A chair for patients slides along a narrow floor rail. An arm on each side keeps the rail from tipping; design that arm.

- It starts at the rail's vertical flank, which is mild steel and flat from 25 mm above the floor upward. The flank is a 5 mm wall; behind the arm, a 20 mm thick rib of S355 is welded in across the rail, from 20 to 54 mm above the floor.
- A levelling foot with an M12 thread stands 302 mm out from the flank. The foot's thread runs from 13 to 45 mm above the floor, and a lock nut 10.8 mm high goes on it under the arm.
- When the sitter leans to one side, one foot can carry 2.3 kN.
- People walk past it, so keep it low.
- Dry indoor floor, wet mopping.
- 600 a year.

The arm is a plain cantilever: 2.3 kN at 302 mm gives 695 Nm at the flank. A solid flat bar, 40 wide and 25 high, has a section modulus of 4,167 mm³, so the root sees 167 MPa. S355 carries that with a factor of two, and the arm bends by about 1.9 mm at the foot. The rib behind the flank's thin wall takes the moment on. A fillet weld all round the bar, with a 5 mm throat, sees about 115 MPa, half of mild steel's yield strength.

A tube would be lighter, but it would need an insert for the foot's thread. The solid bar is simply sawn to 330 mm and tapped M12 through its full height. This leaves 28 mm of bar beyond the foot's axis.

Set with its underside at 25.5 mm, the bar meets the flat part of the flank for welding. There is room below for the lock nut above the foot's neck, and the top stays at about 50 mm. The bar's long edges have a 2 mm radius. The four edges of the outer end are ground to the same 2 mm before the arm is welded on; left as sawn, they would be sharp, at ankle height where people walk past. Arm and rail are then painted together, as bare steel would rust under the mop.

CAD program (FreeCAD, mm):

```python
"""Outrigger. X runs outward from the rail's flank; Z counts from the bar's mid-height, 38 mm above the floor."""

import FreeCAD as App
import Part
from FreeCAD import Vector

OUTRIGGER_L = 330
OUTRIGGER_W = 40
OUTRIGGER_H = 25
OUTRIGGER_FOOT = 302

bar = Part.makeBox(OUTRIGGER_L, OUTRIGGER_W, OUTRIGGER_H, Vector(0, -OUTRIGGER_W / 2, -OUTRIGGER_H / 2))
bar = bar.makeFillet(2, [e for e in bar.Edges if e.CenterOfMass.x > 1])  # long edges and outer end; the welded end stays square
hole = Part.makeCylinder(12 / 2, OUTRIGGER_H, Vector(OUTRIGGER_FOOT, 0, -OUTRIGGER_H / 2))

result = bar.cut(hole)
Part.show(result)
```
